This is the front of the waitress robot's long dress, from waist to hem; 200 a year. Heights are from the floor, other distances from the body's upright axis.

Its rear edges lie 45 mm behind the axis. Above about 870 mm they meet the back panel; below, side panels, which lap over it outside, carry the skirt on. At 1,030 mm it closes round a waist spigot 172 mm wide that reaches 18 mm ahead. Below, it hides a base plate whose underside is at 24 mm, reaching 284 mm ahead and 237 mm to each side. A tray's rear edge lies 113 mm ahead at 843 to 846 mm.

On the centre line it carries a 22 mm push button at 915 mm, a 22 mm key switch with a locating lug above it at 874 mm, and an 18 mm sonar at 219 mm. A speaker cover fills an opening at the waist: its sides run from 44 mm out at 945 mm to 80 mm out at 1,052 mm, with lower corners of 56 mm radius.

Chairs knock it, and it is wiped nightly.

A panel one metre tall, open at the back and needed 200 times a year, suits vacuum forming. ABS is tough enough for chairs and takes paint.

Every level section is widest at the rear edges, so the panel lifts straight off its tool. At the hem the draw is 342 mm deep. That thins the sheet a lot, so I start from 5 mm. The 2.7 mm drawn is a nominal wall, not the least one: at the hem 488 mm of sheet stretches to some 960 mm, which leaves about 2.5 mm on average, and less where the sheet touches the tool last.

The bell runs from the hem, 22 mm above the floor and 297 mm ahead, in to the waist. At the tray's rim it has drawn in to about 95 mm, which leaves some 18 mm.

After forming, the speaker opening and the holes are trimmed: 22.25 mm for the button, 18.25 mm for the sonar, and 22.5 mm for the key switch with a notch above it, so that turning the key does not turn the switch.

CAD program (FreeCAD, mm):

```python
"""Skirt front."""

import math
import FreeCAD as App
import Part
from FreeCAD import Vector

HEM = 22
WAIST = 1030
SKIRT_PARTING, PARTING_GAP = 45, 0.4
SKIRT = tuple((z, half, front, SKIRT_PARTING, back, 2.6, 0) for z, half, front, back in (
    (-10, 244, -297, 224), (140, 244, -296, 223), (300, 241, -284, 220), (455, 228, -249, 210), (600, 204, -199, 198),
    (730, 172, -147, 184), (835, 138, -98, 166), (915, 111, -67, 146), (975, 95, -39, 124), (1020, 89, -24, 111), (1055, 94, -20, 128)))
PANEL_WALL = 2.7
NECKLINE = ((-80, WAIST + 22, 0), (-44, 945, 56), (44, 945, 56), (80, WAIST + 22, 0))  # x, z, radius
BUTTON_Z, KEY_Z, SONAR_Z = 915, 874, 219


def curvatures(rows):
    bend = [[0.0] * len(rows[0]) for _ in rows]
    for _ in range(30):
        for k in range(1, len(rows) - 1):
            bend[k] = [(6 * (a - 2 * b + c) - p - q) / 4 for a, b, c, p, q in zip(*rows[k - 1:k + 2], bend[k - 1], bend[k + 1])]
    return bend


BEND = curvatures(SKIRT)


def between(t):
    """The row at t (0 is the first, 1 the second), on a fair curve through all rows."""
    k = min(max(int(t), 0), len(SKIRT) - 2)
    u = t - k
    return [(1 - u) * a + u * b - u * (1 - u) * ((2 - u) * p + (1 + u) * q) / 6
            for a, b, p, q in zip(SKIRT[k], SKIRT[k + 1], BEND[k], BEND[k + 1])]


def oval(turn, full):
    """A point of the unit section, turn degrees from its front: (across, ahead)."""
    s, c = math.sin(math.radians(turn)), math.cos(math.radians(turn))
    r = (abs(s) ** full + abs(c) ** full) ** (-1 / full)
    return r * s, r * c


def on_skin(t, turn):
    z, half, front, wide, back, full, narrow = between(t)
    across, ahead = oval(turn, min(full, 2.2) + max(full - 2.2, 0) * (0.65 + 0.35 * math.cos(math.radians(turn))))
    return Vector(half * across * (1 - narrow * max(ahead, 0) ** 2), wide - ahead * ((back - front) / 2 + (wide - (front + back) / 2) * ahead), z)


def under_skin(t, turn, depth):
    """The point that lies depth under the skin, and the skin's outward normal."""
    p = on_skin(t, turn)
    normal = ((on_skin(t, turn + 0.01) - p) * 1000).cross((on_skin(t + 0.0001, turn) - p) * 1000)
    normal.normalize()
    return p - normal * depth, normal


def level(z, turn, depth, t):
    """The t near the one given at which the layer depth under the skin reaches z."""
    for _ in range(5):
        t += (z - under_skin(t, turn, depth)[0].z) * 0.01 / (between(t + 0.01)[0] - between(t)[0])
    return t


def seat(z, turn):
    """A place on the skin for a fitting: its z points out of the shell, its y up."""
    p, normal = under_skin(level(z, turn, 0, sum(r[0] < z for r in SKIRT) - 0.5), turn, 0)
    x_dir = Vector(0, 0, 1).cross(normal)
    return App.Placement(p, App.Rotation(x_dir, normal.cross(x_dir), normal, "ZXY"))


def loop(points):
    curve = Part.BSplineCurve()
    curve.interpolate(Points=points, PeriodicFlag=True, Parameters=[float(k) for k in range(len(points) + 1)])
    return Part.Wire([curve.toShape()])


def skin(depth=0, around=32):
    """The solid inside a skin, or inside the layer that lies depth under it."""
    turns, sections = [180 + 360 * k / around for k in range(around)], []
    for t in (k / 2 for k in range(2 * len(SKIRT) - 1)):
        z = sum(under_skin(t, a, depth)[0].z for a in turns) / around
        points = [under_skin(level(z, a, depth, t) if depth else t, a, depth)[0] for a in turns]
        sections.append(loop([Vector(p.x, p.y, z) for p in points]))
    return Part.makeLoft(sections, True, False, False, 8)


def prism(corners, start, end):
    """A profile with corners (x, z, radius), swept towards the front from y = -start to y = -end."""
    points = [Vector(x, -start, z) for x, z, _ in corners]
    body = Part.Face(Part.makePolygon(points + points[:1])).extrude(Vector(0, start - end, 0))
    for x, z, radius in corners:
        if radius:
            edges = [e for e in body.Edges if math.hypot(e.CenterOfMass.x - x, e.CenterOfMass.z - z) < 0.01]
            body = body.makeFillet(radius, edges)
    return body


def slab(x=(-600, 600), y=(-600, 600), z=(-200, 1700)):
    return Part.makeBox(x[1] - x[0], y[1] - y[0], z[1] - z[0], Vector(x[0], y[0], z[0]))


def skirt_layer(outside, inside, within):
    return skin(outside).common(within).cut(skin(inside))


def skirt_holes():
    """Place and diameter of each round hole in the panel."""
    key = seat(KEY_Z, 0)
    # the key hole and its notch are turned so that the seam of each lies inside the other
    notch = App.Placement(Vector(0, 11.5, 0), App.Rotation(Vector(0, 0, 1), -90))
    barrel = App.Placement(Vector(0, 0, 0), App.Rotation(Vector(0, 0, 1), 90))
    return [(seat(BUTTON_Z, 0), 22.25), (key * notch, 4), (key * barrel, 22.5), (seat(SONAR_Z, 0), 18.25)]


def drilled(holes, reach=16):
    return [Part.makeCylinder(d / 2, reach, Vector(0, 0, -reach / 2)).transformed(place.toMatrix()) for place, d in holes]


panel = skirt_layer(0, PANEL_WALL, slab(y=(-320, SKIRT_PARTING - PARTING_GAP / 2), z=(HEM, WAIST)))
panel = panel.cut(prism(NECKLINE, -40, 120))
for hole in drilled(skirt_holes()):
    panel = panel.cut(hole)

result = panel
Part.show(result)
```
